A small gimbal motor needs a rotating end that carries the next arm, the magnet barrel and a cable passage; 3,000 are needed a year. From the motor's mounting seat (z = 0), two bearings of 8 mm bore lie with their outer faces at z = −5.6 and 9.3, clamped by an M8 × 0.5 nut that spans z = −9.2 to −5.6. A steel barrel of 25.1 mm bore and 26.7 mm outside is pressed on up to z = 11.1, and its magnets end at z = 9.3. The coils reach z = 9.9 between radii 7.8 and 10.1 mm. The arm sits at z = 13.2 on a 7.4 mm pilot, three M2 screws (0°, 120°, 240°) and a 2 mm dowel (−35°), all on a 6.2 mm radius. A 5.4 × 1.2 mm plug must pass through the centre, where a soft 6.9 mm cable bush, 2 mm long, snaps in. A hand's push puts 1.84 N m of bending on the shaft at the front bearing.

The bending moment crosses from arm to shaft here, so cap and hollow shaft are turned from one piece of 7075 and no joint has to carry it. The 5.8 mm bore passes the plug's 5.5 mm diagonal. The 8 mm journal round it has a section modulus of 36 mm³, so 1,840/36 gives 51 MPa.

A 9 mm collar bears on the front inner ring alone. The M2 threads get a boss 3 mm thick and 16 mm across, which clears the coils by 0.3 mm. Outside the boss the web thins to 1.1 mm, which saves mass and gives the coils room.

The spigot is 0.03 mm larger than the barrel's bore and starts 0.2 mm beyond the magnets, so it can't push on them. The press fit still stretches the barrel round them, so their epoxy is cured only after pressing. A groove of 6.6 mm diameter, 0.8 mm under the face, squeezes the bush shut and holds it. The pilot stands 1 mm proud to centre the arm.

The part in FreeCAD (millimetres):

```python
"""Rotor cap. Cap and hollow shaft in one piece."""

import math
import FreeCAD as App
import Part
from FreeCAD import Vector

M2 = 2
PIN_SEAT = 2.02
SLIP = 0.03
JOURNAL_PLAY = 0.006
SLEEVE_PRESS = 0.03  # of a cap in its flux sleeve, pressed in wet epoxy: 150 MPa in the small sleeve; the bond alone bears 10 N m
LEAD_IN, EDGE = 0.3, 0.2
THIRDS = (0, 120, 240)


class SMALL:
    """Sizes of a motor. seam, face, boss, web and tube_end are heights from the hub's seat toward the rotor; spigot_h counts the other way."""

    rotor_d = 26.7
    seam = 11.1  # flux sleeve to rotor cap
    face = 13.2  # the cap's face, where the next link is screwed on
    sleeve_bore = 25.1
    boss = 10.2  # inner face of the cap's boss
    boss_d = 16
    web = 12.1  # inner face of the cap's web
    tube_end = 9.3  # the front bearing's face; the cap's collar and the magnet ring end here too
    spigot_h = 5.6  # the rear bearing's face
    pilot_h = 1  # the shaft beyond the cap, in the next link
    shaft_bore = 5.8
    arm_screw_r = 6.2
    pin_r = 6.2
    pin_angle = -35


CAP_CHAMFER = 0.4
MAGNET_GAP = 0.2
RIM_WALL = 1
JOURNAL, COLLAR_D, PILOT_D = 8, 9, 7.4  # each rotor cap is turned in one piece with its shaft
TAIL_SHORT = 0.9
ENCODER_T = 2.5
HOLDER_FLANGE = 0.6
HOLDER_NOSE = 0.5
HOLDER_H = ENCODER_T + HOLDER_FLANGE + HOLDER_NOSE
BUSH_H = 2
BUSH_GROOVE, BUSH_SUNK = 6.6, 0.8  # the groove's diameter, and how far it lies under the rotor's face


def polar(radius, angle):
    return radius * math.cos(math.radians(angle)), radius * math.sin(math.radians(angle))


def ring_of(radius, angles):
    return [polar(radius, angle) for angle in angles]


def turned(*profile):
    """A solid of revolution about z through (radius, z) points."""
    points = [Vector(r, 0, z) for r, z in profile]
    face = Part.Face(Part.makePolygon(points + points[:1]))
    return face.revolve(Vector(0, 0, 0), Vector(0, 0, 1), 360)


def lead_in(d, size=LEAD_IN):
    """The chamfer at the mouth of a bore that runs from z = 0 down."""
    return turned((0, 0), (d / 2 + size, 0), (d / 2, -size), (0, -size))


def holder_end(m):
    """The outer end of the bearings' nut, which also holds a magnet."""
    return -m.spigot_h - HOLDER_H


def cap_profile(m):
    """The outside, from the shaft's tail to the pilot."""
    journal, spigot, rim, pilot = (JOURNAL - JOURNAL_PLAY) / 2, (m.sleeve_bore + SLEEVE_PRESS) / 2, m.rotor_d / 2, (PILOT_D - SLIP) / 2
    tail, start, end = holder_end(m) + TAIL_SHORT, m.tube_end + MAGNET_GAP, m.face + m.pilot_h
    return [(journal - LEAD_IN, tail), (journal, tail + LEAD_IN), (journal, m.tube_end), (COLLAR_D / 2, m.tube_end), (COLLAR_D / 2, start),
            (spigot - LEAD_IN, start), (spigot, start + LEAD_IN), (spigot, m.seam), (rim - EDGE / 2, m.seam), (rim, m.seam + EDGE / 2), (rim, m.face - CAP_CHAMFER), (rim - CAP_CHAMFER, m.face),
            (pilot, m.face), (pilot, end - EDGE), (pilot - EDGE, end)]


def bush_groove(m):
    """In the shaft's bore, from the tail's side."""
    bore, groove, end = m.shaft_bore / 2, BUSH_GROOVE / 2, m.face - BUSH_SUNK
    return [(bore, end - BUSH_H), (groove, end - BUSH_H), (groove, end), (bore, end)]


def ring(inner, outer, bottom, top):
    return turned((inner, bottom), (outer, bottom), (outer, top), (inner, top))


m = SMALL

outside = cap_profile(m)
tail, end, bore = outside[0][1], outside[-1][1], m.shaft_bore / 2
cap = turned((0, tail), *outside, (0, end))

rim_bore = m.sleeve_bore / 2 - RIM_WALL
cap = cap.cut(ring(COLLAR_D / 2, rim_bore, m.tube_end, m.boss))  # the collar bears on the inner ring alone
cap = cap.cut(ring(m.boss_d / 2, rim_bore, m.boss, m.web))  # room for the end turns

# the harness twists inside the shaft
cap = cap.cut(Part.makeCylinder(bore, end - tail, Vector(0, 0, tail)))
cap = cap.cut(turned(*bush_groove(m)))
cap = cap.cut(lead_in(m.shaft_bore).translated(Vector(0, 0, end)))
tail_lead_in = lead_in(m.shaft_bore, EDGE).rotated(Vector(0, 0, 0), Vector(1, 0, 0), 180)
cap = cap.cut(tail_lead_in.translated(Vector(0, 0, tail)))

for x, y in ring_of(m.arm_screw_r, THIRDS):
    cap = cap.cut(Part.makeCylinder(M2 / 2, m.face - m.boss, Vector(x, y, m.boss)))
    cap = cap.cut(lead_in(M2).translated(Vector(x, y, m.face)))

x, y = polar(m.pin_r, m.pin_angle)
cap = cap.cut(Part.makeCylinder(PIN_SEAT / 2, m.face - m.boss, Vector(x, y, m.boss)))

result = cap
Part.show(result)
```
